An exoskeleton's thigh has two such side members, one each side of the leg's mid-plane, hung from the hip pivot. Twenty are needed a year. Distances are outward from the mid-plane, and down from the hip axis.
- Hip: a 25 × 47 × 16 mm ball bearing lies from 24 to 40 mm out. The hub inside it ends at 20. An encoder sits on the outer face at 40, with M3 screws 29 mm to front and rear.
- Two cross members, 56 mm wide, lie between the pair. One stays fixed to this part, with M8 threads 328 and 356 down and a 6 mm dowel hole midway, at 342.
- The other belongs to the lower thigh. Its M8 threads are nominally 104 and 132 down, and slide 15 mm each way for the wearer's length. With them slide its top end, nominally 94 down, and a 6 mm dowel, nominally 118 down, which passes through this part into the lower thigh's plate.
- The lower thigh's plate slides on this part's outer side, 36 mm out.
- Load on each: 5.4 kN along it, and up to 120 N·m bending in its plane.

The neighbours leave 28 to 36 mm, so the blade is 8 mm thick, and I put the strength into its width of 44 mm. At the lightening window two strips of 13 × 8 mm remain. They see 5.4 kN / 208 mm² = 26 MPa, and bending adds about 50. That is low for 7075-T6, and the blade stays stiff.

Only the hub needs more depth. It grows to 18 mm, from 22 to 40 out, and holds the bearing in a seat bored from outside against a 41 mm lip. A tapered rib on the inner side leads the load from hub to blade.

The fixed cross member gets two 9 mm holes and a 6 mm dowel, so it can't creep. The sliding one gets a single slot, 9 mm wide and 58 mm between end centres: 28 mm of screw pitch plus 30 of travel. The part is milled from both faces and hard anodised, and one shape serves all four places.

The model, in CadQuery:

```python
"""Upper thigh plate."""

from math import acos, atan2, cos, degrees, hypot, radians, sin, tan
import cadquery as cq


def sind(angle):
    return sin(radians(angle))


def cosd(angle):
    return cos(radians(angle))


def swung(radius, angle):
    """(y, z) of a point that is swung from straight down toward the rear."""
    return radius * sind(angle), -radius * cosd(angle)


THIGH = 460
CLEARANCE = 9  # M8
LEAD_IN, PRESS = 0.5, 0.02  # chamfer at each seat; interference of pressed bearings and bushes
DOWEL_D = 6
BASE_R = 305
BASE_ANGLE = 6
HIP_BASE = swung(BASE_R, -BASE_ANGLE)
KNEE_BASE = (-HIP_BASE[0], -THIGH - HIP_BASE[1])

# Bearing 3005: double row, for the hip's tilting moment on one leg
OUTSIDE, WIDTH, LIP, SPACER, CHEEK_R, EARS = 47, 16, 41, 4, 34, 29
HIP_HALF = 20

PLATE_T, PLATE_HALF, ANCHOR_HALF, ADJUST = 8, 22, 28, 15
ANCHOR_BOLTS, ANCHOR_DOWEL, ANCHOR_END = (25, 53), 39, 63

# Encoder screws: M3 thread, tapping drill
SCREW_D, THREAD_DEPTH = 3, 6
CORE_D, DRILLED = 2.5, 7


def band(x, big_r, u, v, r):
    """The outline of a band laid round the pivot's circle and a smaller circle at (u, v)."""
    way = degrees(atan2(v, u))
    spread = degrees(acos((big_r - r) / hypot(u, v)))

    def big(angle):
        return big_r * cosd(angle), big_r * sind(angle)

    def small(angle):
        return u + r * cosd(angle), v + r * sind(angle)

    return (
        cq.Workplane("YZ", origin=(x, 0, 0))
        .moveTo(*big(way + spread))
        .threePointArc(big(way + 180), big(way - spread))
        .lineTo(*small(way - spread))
        .threePointArc(small(way), small(way + spread))
        .close()
    )


# Inner and outer face of the fork's cheek
inner, outer = HIP_HALF + SPACER / 2, HIP_HALF + SPACER + WIDTH
face = ANCHOR_HALF + PLATE_T
bottom = HIP_BASE[1] - ANCHOR_END - 2

# Plate and cheek
plate = (
    cq.Workplane("XY")
    .box(PLATE_T, 2 * PLATE_HALF, -bottom, centered=False)
    .translate((ANCHOR_HALF, -PLATE_HALF, bottom))
    .edges("|X")
    .edges("<Z")
    .fillet(12)
)
body = (
    plate
    .union(band(ANCHOR_HALF, CHEEK_R, 0, -70, PLATE_HALF - 1).extrude(PLATE_T))
    .union(band(inner, CHEEK_R, 4, -66, 12).extrude(face - inner))
    .union(cq.Workplane("YZ", origin=(face, 0, 0)).circle(CHEEK_R).extrude(outer - face))
)

# Bearing seat
body = (
    body.copyWorkplane(cq.Workplane("YZ", origin=(outer, 0, 0)))
    .pushPoints([(0, 0)])
    .cboreHole(LIP, OUTSIDE - PRESS, WIDTH)
    .faces(">X")
    .edges(cq.selectors.RadiusNthSelector(0))
    .chamfer(LEAD_IN)
)

# Tapped holes for the encoder's screws
tip = CORE_D / 2 / tan(radians(59))
for y in (-EARS, EARS):
    body = body.cut(
        cq.Workplane("XY", origin=(outer, y, 0))
        .polyline([
            (0, 0),
            (0, SCREW_D / 2),
            (-THREAD_DEPTH, SCREW_D / 2),
            (-THREAD_DEPTH, CORE_D / 2),
            (-DRILLED, CORE_D / 2),
            (-DRILLED - tip, 0),
        ])
        .close()
        .revolve(360, (0, 0), (1, 0))
    )

# Screw holes and a dowel hole for the anchor that belongs to this plate, and a slot for the other one
slot_z = KNEE_BASE[1] + sum(ANCHOR_BOLTS) / 2
slot_length = ANCHOR_BOLTS[1] - ANCHOR_BOLTS[0] + 2 * ADJUST + CLEARANCE
result = (
    body.copyWorkplane(cq.Workplane("YZ", origin=(face, 0, 0)))
    .pushPoints([(0, HIP_BASE[1] - z) for z in ANCHOR_BOLTS])
    .circle(CLEARANCE / 2)
    .cutBlind(-PLATE_T)
    .pushPoints([(0, HIP_BASE[1] - ANCHOR_DOWEL)])
    .circle(DOWEL_D / 2)
    .cutBlind(-PLATE_T)
    .pushPoints([(0, slot_z)])
    .slot2D(slot_length, CLEARANCE, 90)
    .cutBlind(-PLATE_T)
    # Lightening slot
    .pushPoints([(0, (-295 - 170) / 2)])
    .slot2D(295 - 170, 18, 90)
    .cutBlind(-PLATE_T)
)
```
